The middle layer of an RC steering servo's three-layer case, from z 3.2 to 24.7 mm. It carries the motor, sensor and gears. Datum: pocket floor under the case's middle, x toward the lead.

- Motor 17.1 x 18 mm, front face z 21.5, x −10, with a 5.0 x 1.5 boss. It enters from below with its 3.84 mm pinion, which ends at z 24.9.
- First gear, x −1: 15.4 across, z 23.5 to 24.5, meshes with that pinion.
- Second gear, x −10.5: a hollow 8.7 across opens downward from z 29.15 to 24.95; the gear's seat round its pin is at z 28.35.
- Gear pins, 1.5 mm: x −1 from z 22; x −10.5 from z 26.
- Output gear, x 10: underside z 27.65, bore 5.5 x 2.2 deep, up to 120 N sideways.
- Potentiometer below it: 10 x 11 x 5, top z 22, 3 mm shaft in a 4.4 x 2.5 bush. A 2 x 5 thread-forming screw at x 3, with a 6 mm washer head, clamps it from below.
- Control board: 16 wide, z 2.7 to 3.5, soldered to the motor's tabs. The motor is glued in, and the case must keep both from turning while the glue sets.
- Lead's grommet: in a 5.4 x 2.8 notch in the end wall, centred at z 2.7 and shared with the bottom cover.
- Four 2 mm screws at x ±18.4, y ±7.4 clamp a cover on each end.
- Chassis pocket 43 x 21.
- 200,000 a year.

One moulding should set the motor and the lower end of every shaft, so that no joint adds to the centre distances there. At this volume I injection mould it in PBT with 30% glass, cored from both sides, with 1.2 mm walls drafted 0.6°.

A 1.2 mm deck with its top at z 23.2 separates motor and gears. The motor's boss centres in a 5.02 mm hole, which also lets the pinion through. Over the pinion stands a hood 7 mm across, open toward the first gear. It fits inside the second gear's hollow and carries that gear's pin.

At x 10 a post takes the output gear's downward push, and a 5.44 mm journal on it enters the gear's bore: 120/(5.44 × 1.6) = 14 MPa, greased. The post is 7.4 mm across and would strike the first gear, so a flat leaves 0.27 mm. The potentiometer's shaft passes up through the middle.

The part in CadQuery (millimetres):

```python
"""Middle case."""

import cadquery as cq
from math import radians, tan

LENGTH, WIDTH, CORNER = 42, 20, 1  # at the upper seam
LOWER_SEAM = 3.2
UPPER_SEAM = 24.7
SEAM_BEVEL = 0.25
DRAFT = 0.6
STEEP_DRAFT = 2
SHUT_OFF = 3
FLARE = (UPPER_SEAM - LOWER_SEAM) * tan(radians(DRAFT))  # by which the lower seam stands out
OUTPUT_X = 10
WALL, COVER_WALL, RIB = 1.2, 1.1, 0.9
DECK = 23.2
UNDER_DECK = DECK - WALL
LIP, LIP_HEIGHT, LIP_PLAY = 0.6, 0.6, 0.04
SCREW_X = 18.4
SCREW_Y = 7.4
BOSS_R = 2
CORNERS = [(i * SCREW_X, j * SCREW_Y) for i in (-1, 1) for j in (-1, 1)]
PILOT_D = 1.7
CLEARANCE_D = 2.4
PILOT_MOUTH = PILOT_D + 0.05  # a cored pilot hole narrows inward
LEAD_IN, INNER_ROUND = 0.3, 0.4  # chamfer at a hole's mouth, and round at a pocket's floor
MESH_1, MESH_3, MESH_4 = (0.3, 10, 50), (0.5, 9, 29), (0.5, 11, 33)  # module, pinion, wheel
SPAN_1, SPAN_2, SPAN_4 = (module * (pinion + wheel) / 2 for module, pinion, wheel in (MESH_1, MESH_3, MESH_4))
CENTRE_X = OUTPUT_X - SPAN_4  # pin of gears 1 and 3
END_X = CENTRE_X - SPAN_2  # pin of gear 2
MOTOR_X = CENTRE_X - SPAN_1
PIN_D, PIN_TOP, CENTRE_PIN_L, END_PIN_L = 1.5, 36, 14, 10
PIN_BOSS_D, PIN_POST_D, PIN_PLAY, END_PLAY = 3.4, 3.8, 0.01, 0.2  # the pins are trapped between deck and cover
WHEEL_1 = 1
WHEEL_2 = 2.3
GAP_1 = 0.45
GAP_2 = 0.4
FILM, FLOAT = 0.05, 0.1  # end play under each idler, and over each stack
GEAR_1_Z = DECK + 0.3  # undersides
GEAR_2_Z = GEAR_1_Z + WHEEL_1 + GAP_1
OUTPUT_Z = GEAR_2_Z + WHEEL_2 + GAP_2
CUP_BOSS_Z = 3.4
JOURNAL_D = 5.5
JOURNAL_DEPTH = 2.2
JOURNAL_PLAY = 0.06
THRUST_D, THRUST_FLAT = 7.4, 3.05  # the deck's post that carries the output gear; its flat clears gear 1
CENTRE_SEAT, END_SEAT, JOURNAL_TOP = GEAR_1_Z - FILM, GEAR_2_Z + CUP_BOSS_Z - FILM, OUTPUT_Z + JOURNAL_DEPTH - 0.3
HOOD_D, HOOD_CEILING, HOOD_TOP, HOOD_OPENING = 7, 25.2, 26.3, 15.7  # over the motor pinion; the opening clears gear 1
MOTOR_D = 17.1
MOTOR_L = 18
MOTOR_Z = 21.5
NOSE_D = 5
NOSE_H = 1.5
NOSE_HOLE, NOSE_HOLE_TOP = NOSE_D + 0.02, MOTOR_Z + NOSE_H + 0.1
CRADLE_DEPTH, CRADLE_X, GLUE_GAP = 9, MOTOR_X + 5, 0.05
POT_L = 10
POT_W = 11
POT_H = 5
BUSH_H = 2.5
BUSH_HOLE = 4.5
POT_SHAFT_D = 3
POCKET_DEPTH = 3.5
POT_SCREW_X = 3
POT_CLAMP = 0.15
BOARD_T = 0.8
BOARD_W = 16
BOARD_TOP = MOTOR_Z - MOTOR_L
LEDGE_REACH = 1
GUIDE_T, GUIDE_Z, GUIDE_PLAY, GUIDE_LEAD = 0.8, 1.6, 0.1, 0.4  # two prongs that clock board and motor while the glue is wet
LEAD_Z = 2.7
NECK_W = 5.4
NECK_H = 2.8
END_WALL_X = LENGTH / 2 + FLARE - WALL / 2


def level(z):
    return cq.Workplane("XY", origin=(0, 0, z))


def drafted(plan, z, height, angle):
    """Extrudes a sketch up or down from z, with its sides leaning in."""
    return level(z).placeSketch(plan).extrude(height, taper=angle)


def peg(d, z0, z1, at=((0, 0),), draft=DRAFT):
    """Round bosses or cored holes along z: d across at z0, narrowing toward z1."""
    height = abs(z1 - z0)
    start, way = cq.Vector(0, 0, 0), cq.Vector(0, 0, 1 if z1 > z0 else -1)
    if draft:
        solid = cq.Solid.makeCone(d / 2, d / 2 - height * tan(radians(draft)), height, start, way)
    else:
        solid = cq.Solid.makeCylinder(d / 2, height, start, way)
    return level(z0).pushPoints(list(at)).eachpoint(lambda loc: solid.moved(loc), True)


def lead_in(d, z, way, at=((0, 0),), size=LEAD_IN):
    """The chamfer at the mouth of a hole that runs up (way 1) or down (way -1) from z."""
    return peg(d + 2 * size, z, z + way * size * 1.2, at, 45)


def rib(x, y, length, width, z_tip, z_root, draft=DRAFT):
    """A straight rib or notch, length by width at its tip, widening toward its root."""
    grow = 2 * abs(z_root - z_tip) * tan(radians(draft))
    return (
        cq.Workplane("XY", origin=(x, y, z_root))
        .rect(length + grow, width + grow)
        .extrude(z_tip - z_root, taper=draft)
    )


def outline(grow=0):
    return cq.Sketch().rect(LENGTH + 2 * grow, WIDTH + 2 * grow).vertices().fillet(CORNER + grow).reset()


def room(inset, boss_r):
    """The plan of the room inside the walls, less the four screw bosses."""
    at_walls = ">X or <X or >Y or <Y"
    return (
        cq.Sketch()
        .rect(LENGTH - 2 * inset, WIDTH - 2 * inset)
        .rarray(2 * (SCREW_X + boss_r), 2 * (SCREW_Y + boss_r), 2, 2)
        .rect(4 * boss_r, 4 * boss_r, mode="s")
        .reset()
        .vertices(f"not({at_walls})")
        .fillet(boss_r)
        .reset()
        .vertices(at_walls)
        .fillet(INNER_ROUND + 0.2)
        .reset()
    )


def hollow(plan, z, depth, angle):
    """The core of a drafted pocket up or down from z, with a round corner at its floor."""
    return drafted(plan, z, depth, angle).faces(">Z" if depth > 0 else "<Z").edges().fillet(INNER_ROUND)


def hood_opening():
    return rib(CENTRE_X, 0, HOOD_OPENING, WIDTH, DECK, END_SEAT, SHUT_OFF)


def grommet_notch(z, length=2 * WALL):
    """The notch in the end wall, from the lower seam to z."""
    return rib(END_WALL_X - WALL + length / 2, 0, length, NECK_W, z, LOWER_SEAM, SHUT_OFF + 1)


def across(x):
    """A plane square to the lead."""
    return cq.Workplane("YZ", origin=(x, 0, 0))


output, motor, centre, end = [(OUTPUT_X, 0)], [(MOTOR_X, 0)], [(CENTRE_X, 0)], [(END_X, 0)]
inside = WIDTH / 2 - WALL + FLARE

# it roofs the motor pinion, carries the end pin, and is open toward gear 1
hood = (
    peg(HOOD_D, DECK, HOOD_TOP, motor)
    .union(peg(PIN_POST_D, HOOD_TOP, END_SEAT, end))
    .cut(hood_opening())
)

cradle = (
    peg(MOTOR_D + 2 * WALL + 0.1, UNDER_DECK, UNDER_DECK - CRADLE_DEPTH, motor)
    .union(rib(CRADLE_X + RIB / 2, 0, RIB, 2 * inside + 0.4, UNDER_DECK - CRADLE_DEPTH, UNDER_DECK))
    .intersect(rib(CRADLE_X + MOTOR_D / 2, 0, MOTOR_D, 2 * inside + 0.4, UNDER_DECK - CRADLE_DEPTH, UNDER_DECK))
    .cut(peg(MOTOR_D + 2 * GLUE_GAP + 0.2, UNDER_DECK - CRADLE_DEPTH, MOTOR_Z, motor))
)

post = peg(THRUST_D, DECK, OUTPUT_Z - FLOAT, output).cut(
    rib(OUTPUT_X - THRUST_FLAT - 1, 0, 2, THRUST_D, DECK, OUTPUT_Z)
)

# a rib over each edge of the board runs on past it as a prong with a lead-in
ledge, edge, back = BOARD_W / 2 - LEDGE_REACH, BOARD_W / 2 + GUIDE_PLAY, inside - 0.08
prongs = (
    across(OUTPUT_X)
    .polyline([
        (ledge, UNDER_DECK), (ledge + 0.2, BOARD_TOP + END_PLAY), (edge, BOARD_TOP + END_PLAY), (edge + 0.01, BOARD_TOP - BOARD_T),
        (edge + GUIDE_LEAD, GUIDE_Z), (back - 0.05, GUIDE_Z), (back, LOWER_SEAM), (inside + 0.2, LOWER_SEAM),
        (inside + 0.2, UNDER_DECK),
    ])
    .close()
    .extrude(RIB, both=True)
    .mirror("XZ", union=True)
)
guides = rib(OUTPUT_X, 0, GUIDE_T, WIDTH, GUIDE_Z, UNDER_DECK).intersect(prongs)

case = drafted(outline(FLARE), LOWER_SEAM, UPPER_SEAM - LOWER_SEAM, DRAFT)
case = case.faces("<Z or >Z").edges().chamfer(SEAM_BEVEL)

# lip that sets the top cover, gear well, and the room under the deck
inset = COVER_WALL + LIP_PLAY
case = (
    case.union(drafted(room(inset, BOSS_R + LIP_PLAY), UPPER_SEAM, LIP_HEIGHT, STEEP_DRAFT))
    .cut(hollow(room(inset + LIP, BOSS_R + LIP_PLAY + LIP), UPPER_SEAM + LIP_HEIGHT, DECK - UPPER_SEAM - LIP_HEIGHT, DRAFT))
    .cut(hollow(room(WALL - FLARE, BOSS_R), LOWER_SEAM, UNDER_DECK - LOWER_SEAM, DRAFT))
)

# motor: cradle, seat and pilot hole
case = (
    case.union(cradle)
    .union(peg(MOTOR_D / 2, UNDER_DECK, MOTOR_Z, motor, STEEP_DRAFT))
    .union(hood)
    .cut(peg(NOSE_HOLE, MOTOR_Z, NOSE_HOLE_TOP, motor, 0))
    .cut(peg(NOSE_HOLE, NOSE_HOLE_TOP, HOOD_CEILING, motor, SHUT_OFF))
    .cut(lead_in(NOSE_HOLE, MOTOR_Z, 1, motor))
)

# sockets of the gear pins
case = case.union(peg(PIN_BOSS_D, DECK, CENTRE_SEAT, centre, STEEP_DRAFT))
case = case.union(peg(PIN_POST_D, UNDER_DECK, MOTOR_Z, centre, STEEP_DRAFT))
for pin, mouth, length in ((centre, CENTRE_SEAT, CENTRE_PIN_L), (end, END_SEAT, END_PIN_L)):
    case = case.cut(peg(PIN_D + PIN_PLAY, mouth, PIN_TOP - length, pin, 0))
    case = case.cut(lead_in(PIN_D + PIN_PLAY, mouth, -1, pin, 0.2))

# thrust face and journal of the output gear, round the potentiometer's shaft
case = (
    case.union(post)
    .union(peg(JOURNAL_D - JOURNAL_PLAY, OUTPUT_Z - FLOAT, JOURNAL_TOP, output, 0))
    .cut(peg(BUSH_HOLE, UNDER_DECK, UNDER_DECK + BUSH_H + 0.3, output))
    .cut(peg(POT_SHAFT_D + 0.5, UNDER_DECK, JOURNAL_TOP, output))
)

# potentiometer pocket and its screw boss
case = (
    case.union(rib(OUTPUT_X, 0, POT_L + 2 * RIB + 0.2, POT_W + 2 * RIB + 0.2, UNDER_DECK - POCKET_DEPTH, UNDER_DECK))
    .union(peg(2 * BOSS_R + 0.2, UNDER_DECK, UNDER_DECK - POT_H + POT_CLAMP, [(POT_SCREW_X, 0)]))
    .cut(rib(OUTPUT_X, 0, POT_L + 0.1, POT_W + 0.1, UNDER_DECK, UNDER_DECK - POT_H))
    .cut(lead_in(BUSH_HOLE, UNDER_DECK, 1, output))
    .cut(peg(PILOT_MOUTH, UNDER_DECK - POT_H, UNDER_DECK + 0.5, [(POT_SCREW_X, 0)]))
)

# guides of the board, notch for the grommet, and screw holes cored from both ends
case = case.union(guides)
for side in (-1, 1):
    case = case.union(
        rib(OUTPUT_X, side * (POT_W / 2 + RIB + ledge) / 2, RIB, WALL, UNDER_DECK - POCKET_DEPTH, UNDER_DECK)
    )
case = case.cut(grommet_notch(LEAD_Z + NECK_H / 2))
for mouth in (LOWER_SEAM, UPPER_SEAM):
    case = case.cut(peg(CLEARANCE_D, mouth, (LOWER_SEAM + UPPER_SEAM) / 2, CORNERS))

result = case
```
